A 30 t rescue submersible is lifted from the sea by a catcher that grips one 90 mm cross pin, and this part, one of a pair, takes half that load down to the pressure hull. With x measured aft from the pin and h up from the hull's axis, the pin is at h 1400, two 168 mm towing bollards cross at x -400 and x 890, both at h 1330, and the hull is a steel cylinder of 900 mm radius, with the part's inner face 60 mm off its centre line. Transverse frames 16 mm thick, up to h 1176, start at x -390, 112 and 990; the walkway's top is at h 1186 and is cut away here, deck crew handle ropes alongside, and two are needed a year.

Half of 30 t is 147 kN. I cut the part from 25 mm S355 plate, upright and in line with the pull, and weld its foot along the top of the hull. The pin bears on it with 147,000 / (25 × 90) = 65 MPa. Above the hole 80 mm of steel remains, so tearing out means 147,000 / (2 × 80 × 25) = 37 MPa. A heaving ship can double both.

The same plate carries the bollards, so it runs 1.56 m along the deck. The frame at x 112 stands in its way. A 46 mm slot from the foot up to h 1191 lets the plate drop over it, and some 250 mm of plate above the slot joins the two halves. The foot stays 15 mm clear of the other two frames.

Four 160 mm holes take weight out of the lower web, where the long weld is hardly loaded. The outline's edges are broken by 0.5 mm for hands and ropes.

CAD program (build123d, mm):

```python
"""Lift plate. X runs aft and Y up, but not from the pin: that is at (-560, 3130), and the hull's axis at Y = AXIS_Z."""

import math
from build123d import *

AXIS_Z, SEAM = 1730, 0.1  # SEAM: root gap of a weld round a shell
HEAD_D = {3: 5.5, 4: 7, 5: 8.5, 6: 10, 8: 13, 10: 16, 12: 18, 16: 24}
EDGE_BREAK = 0.5  # on the long cut edges that deck crew and divers handle
HULL_R = 900
FRAME_T = 16
DECK_H = 1176
DECK_T = 10
STEP_X = -950
BAY, STRUT_FRAME_X = 878, -448
AFT_FRAME_XS = [STEP_X] + [STRUT_FRAME_X + k * BAY for k in range(4)]
LIFT_Y = 60
LIFT_T = 25
LIFT_EYE = (-560, 3130)
LIFT_PIN_D = 90
ROLLERS = [(-960, 3060), (330, 3060)]
ROLLER_D = 168


def pierce(points, d):
    with Locations(*points):
        Circle(d / 2, mode=Mode.SUBTRACT)


def panel(x0, y0, x1, y1, mode=Mode.ADD):
    with Locations(((x0 + x1) / 2, (y0 + y1) / 2)):
        Rectangle(abs(x1 - x0), abs(y1 - y0), mode=mode)


def rims(part, axis=Axis.Z):
    """The outline and the openings on both faces of a plate, without its screw holes."""
    faces = part.faces().filter_by(axis).sort_by(axis)
    return [wire for face in (faces[0], faces[-1]) for wire in face.wires() if wire.length > math.pi * HEAD_D[16]]


def break_edges(part, axis=Axis.Z):
    """Breaks the straight edges and arcs of these rims, those of the welded foot too."""
    chamfer([edge for wire in rims(part, axis) for edge in wire.edges() if edge.geom_type != GeomType.BSPLINE], EDGE_BREAK)


DECK_Z = AXIS_Z + DECK_H + DECK_T

foot, (fore, aft) = AXIS_Z + math.sqrt(HULL_R**2 - LIFT_Y**2), ROLLERS
first, last, deck = STEP_X + FRAME_T + 15, AFT_FRAME_XS[2] - 15, DECK_Z + 5
with BuildPart() as plate:
    with BuildSketch():
        Polygon((first, foot), (last, foot), (last, deck), (aft[0] + 130, deck), (aft[0] + 130, 3150), (aft[0] - 200, 3150), (aft[0] - 260, 3090), (LIFT_EYE[0] + 230, 3120),
                (LIFT_EYE[0] + 50, 3225), (LIFT_EYE[0] - 50, 3225), (LIFT_EYE[0] - 200, 3185), (fore[0] - 140, 3185), (fore[0] - 140, deck), (first, deck), align=None)
        with Locations(LIFT_EYE, aft):
            Circle(125)
        panel(STRUT_FRAME_X - 15, foot, STRUT_FRAME_X + FRAME_T + 15, deck, Mode.SUBTRACT)
        pierce([LIFT_EYE], LIFT_PIN_D + 2 * SEAM)
        pierce(ROLLERS, ROLLER_D + 2 * SEAM)
        pierce([(x, (foot + deck) / 2 - 15) for x in (-780, -230, 0, 230)], 160)
    extrude(amount=LIFT_T)
    break_edges(plate)

result = plate.part
```
